A robot's forearm is turned by a small motor beside its axis, and this gear passes the motor's torque to a hollow reducer. The motor's pinion has 32 teeth of module 1, is 11 mm wide and runs 44 mm from the axis. The reducer's input shaft ends in a face 48 mm in outside diameter with a 36 mm bore and six M3 threads, 8 mm deep, on a 42 mm circle. A fixed cable tube of 26 mm passes through the middle. From the shaft's end to the nearest wall there are 16.5 mm. The pinion's teeth reach 10.5 mm from that end toward the wall, and 0.5 mm the other way. Peak torque is 2.8 N·m, speed up to 2,750 rpm, in grease. 100 a year.

Centre distance and pinion settle the teeth: 2 x 44 − 32 = 56 of module 1. At 2.8 N·m the tooth force is 2.8 / 0.028 = 100 N, about 25 MPa at the root. Wear matters more than strength, so the gear is 16MnCr5, turned, hobbed and case-hardened. The teeth are thinned by 0.06 mm for backlash.

The body is 13 mm wide. A recess 48 mm across and 3 mm deep slips over the shaft's end and centres the gear. It is ground after hardening, so the teeth run true to the shaft. In a sharp inner corner the wheel would leave a radius of some 0.3 mm, on which the shaft's edge could ride. So a relief 0.2 mm deep is turned into both wall and floor there before hardening. It takes 0.7 mm of each, and with the chamfer at the mouth that leaves 1.8 mm of wall to centre the gear.

Six M3 screws go through the remaining 10 mm. At 2 kN each they hold 6 x 2,000 x 0.15 x 0.021 = 38 N·m by friction, so no key is needed. With their heads, 13 of the 16.5 mm are used. The 36 mm bore leaves 5 mm all round the cable tube.

The model, in FreeCAD:

```python
"""J4 gear. z = 0 is the face under the screw heads, toward the wall; the shaft's end sits at z = 10."""

import math
import FreeCAD as App
import Part
from FreeCAD import Vector

CLEAR = {3: 3.4, 4: 4.5, 5: 5.5, 6: 6.6, 8: 9, 10: 11, 12: 13.5, 16: 18}  # ISO 273, medium
LEAD_IN = 0.5  # chamfer at the mouth of every seat


def radial(radius, angle):
    return radius * math.cos(math.radians(angle)), radius * math.sin(math.radians(angle))


def ring(circle, count, start=0):
    return [radial(circle / 2, start + 360 * k / count) for k in range(count)]


def spun(profile):
    """The profile (radius, height, corner radius) turned about the z axis."""
    points = [Vector(p[0], 0, p[1]) for p in profile]
    ends = []
    for k, corner in enumerate(profile):
        tip = points[k]
        if len(corner) < 3:
            ends.append((tip, None, tip))
            continue
        radius = corner[2]
        a = (points[k - 1] - tip).normalize()
        b = (points[(k + 1) % len(points)] - tip).normalize()
        half = a.getAngle(b) / 2
        reach = radius / math.tan(half)
        middle = tip + (a + b).normalize() * (radius * (1 / math.sin(half) - 1))
        ends.append((tip + a * reach, middle, tip + b * reach))
    edges = []
    for (start, middle, end), after in zip(ends, ends[1:] + ends[:1]):
        if middle is not None:
            edges.append(Part.Arc(start, middle, end).toShape())
        edges.append(Part.makeLine(end, after[0]))
    return Part.Face(Part.Wire(edges)).revolve(Vector(0, 0, 0), Vector(0, 0, 1), 360)


def gear_outline(module, teeth, backlash):
    """Involute spur teeth of 20 degrees, one centred on +x."""
    pitch = module * teeth / 2
    base, root, tip = pitch * math.cos(math.radians(20)), pitch - 1.25 * module, pitch + module
    involute = lambda r: math.tan(math.acos(base / r)) - math.acos(base / r)
    half = lambda r: math.degrees((math.pi * module / 2 - backlash) / (2 * pitch) + involute(pitch) - involute(r))
    start = max(base, root + 0.35 * module)
    flank = [(r, half(r)) for r in (start, (start + tip) / 2, tip)]
    foot = flank[0][1] + math.degrees(0.25 * module / root)
    edges = []
    for k in range(teeth):
        at = lambda r, angle: Vector(*radial(r, 360 * k / teeth + angle), 0)
        edges += [
            Part.makeLine(at(root, -foot), at(start, -flank[0][1])),
            Part.Arc(*[at(r, -a) for r, a in flank]).toShape(),
            Part.makeLine(at(tip, -flank[-1][1]), at(tip, flank[-1][1])),
            Part.Arc(*[at(r, a) for r, a in flank[::-1]]).toShape(),
            Part.makeLine(at(start, flank[0][1]), at(root, foot)),
            Part.makeLine(at(root, foot), at(root, 360 / teeth - foot)),
        ]
    return Part.Face(Part.Wire(edges))


J4_MODULE, J4_GEAR_TEETH, J4_BACKLASH = 1, 56, 0.06
J4_INPUT_D, J4_BORE, J4_GEAR_T = 48, 36, 10
J4_INPUT_HOLES = ring(42, 6)
J4_GEAR_PROFILE = [
    (J4_BORE / 2, 0), (J4_BORE / 2, J4_GEAR_T),
    (J4_INPUT_D / 2 - 0.7, J4_GEAR_T), (J4_INPUT_D / 2 + 0.3, J4_GEAR_T - 0.3, 0.2), (J4_INPUT_D / 2, J4_GEAR_T + 0.7),  # relief for the grinding wheel, 0.2 deep in floor and wall
    (J4_INPUT_D / 2, J4_GEAR_T + 2.5), (J4_INPUT_D / 2 + LEAD_IN, J4_GEAR_T + 3),
]

gear = gear_outline(J4_MODULE, J4_GEAR_TEETH, J4_BACKLASH).extrude(Vector(0, 0, J4_GEAR_T + 3))
gear = gear.cut(spun([(0, 0), *J4_GEAR_PROFILE, (0, J4_GEAR_T + 3)]))
gear = gear.cut([Part.makeCylinder(CLEAR[3] / 2, J4_GEAR_T, Vector(x, y, 0)) for x, y in J4_INPUT_HOLES])

result = gear
Part.show(result)
```
